- Keeps water out between a panel connector's nose and the cable plug that slides over it, to IP68.
- It sits in a groove round the nose, 3.5 mm wide and 0.7 mm deep. Measured from the nose's axis, the groove's floor is a D of 10.0 mm radius with a flat at 5.4 mm and shoulders rounded to 3.3 mm.
- The plug's mouth follows the same outline, 0.5 mm clear of the nose all round, and slides on along the axis.
- It is put on from the front, over a nose of 10.7 mm radius and beneath a latch 2.9 mm above the flat. It must be replaceable there by hand.
- Outdoors, −40 to +60 °C, about 50 matings.
- 100,000 a year.

The gap from groove floor to plug is 0.7 + 0.5 = 1.2 mm. A section 1.6 mm high is therefore squeezed by 0.4 mm, or 25%.

Two rounded lips, each 1.1 mm wide, do the sealing. They give two lines of contact and drag less than a solid band, and the second still seals if grit lifts the first. A 0.8 mm band joins them.

The whole section is 2.6 mm wide in a 3.5 mm groove, so the rubber has room to bulge when the plug squeezes it.

The ring is moulded as a D, 0.25 mm smaller all round than the groove's floor. Stretched by about 3%, it stays put when the plug is pulled off.

EPDM stands weather and stays elastic in the cold. It is pressed in a two-plate mould that parts between the lips, which keeps flash off both sealing lines.

The part in FreeCAD (millimetres):

```python
"""Nose seal."""

import math

import FreeCAD as App
import Part
from FreeCAD import Vector

NOSE_R = 10.7
NOSE_TOP = 6.1
NOSE_CORNER = 4
GROOVE_DEPTH = 0.7
SEAL_W, SEAL_BAND, SEAL_H, LIP_R = 2.6, 0.8, 1.6, 0.55  # squeezed 25% by a plug whose mouth is 0.5 clear of the nose
SEAL_STRETCH = 0.25  # a side; the seal is drawn as moulded, and stands 0.9 proud once stretched on

Y_AXIS = Vector(0, 1, 0)


def seal_section(z):
    """A band with two lips, across the YZ plane with its inner side at z."""
    outer = SEAL_W / 2
    inner = outer - 2 * LIP_R
    middle = outer - LIP_R
    band = z + SEAL_BAND
    shoulder = z + SEAL_H - LIP_R
    tip = z + SEAL_H

    right_lip = Part.Arc(Vector(0, outer, shoulder), Vector(0, middle, tip), Vector(0, inner, shoulder))
    left_lip = Part.Arc(Vector(0, -inner, shoulder), Vector(0, -middle, tip), Vector(0, -outer, shoulder))
    return Part.Face(Part.Wire([
        Part.makeLine(Vector(0, -outer, z), Vector(0, outer, z)),
        Part.makeLine(Vector(0, outer, z), Vector(0, outer, shoulder)),
        right_lip.toShape(),
        Part.makeLine(Vector(0, inner, shoulder), Vector(0, inner, band)),
        Part.makeLine(Vector(0, inner, band), Vector(0, -inner, band)),
        Part.makeLine(Vector(0, -inner, band), Vector(0, -inner, shoulder)),
        left_lip.toShape(),
        Part.makeLine(Vector(0, -outer, shoulder), Vector(0, -outer, z)),
    ]))


# The seal's inner side: a circle with a flat top and rounded shoulders
inset = GROOVE_DEPTH + SEAL_STRETCH
r = NOSE_R - inset
top = NOSE_TOP - inset
corner = NOSE_CORNER - inset

# Centre of the right shoulder, and the angle from the top at which it meets the circle
corner_z = top - corner
corner_x = math.sqrt((r - corner) ** 2 - corner_z ** 2)
angle = math.degrees(math.atan2(corner_x, corner_z))

flat = seal_section(top).translated(Vector(-corner_x, 0, 0)).extrude(Vector(2 * corner_x, 0, 0))

right_shoulder = seal_section(top).translated(Vector(corner_x, 0, 0)).revolve(
    Vector(corner_x, 0, corner_z), Y_AXIS, angle)
left_shoulder = right_shoulder.mirror(Vector(0, 0, 0), Vector(1, 0, 0))

round_part = seal_section(r).rotated(Vector(0, 0, 0), Y_AXIS, angle).revolve(
    Vector(0, 0, 0), Y_AXIS, 360 - 2 * angle)

seal = flat.multiFuse([right_shoulder, round_part, left_shoulder]).removeSplitter()

result = seal
Part.show(result)
```
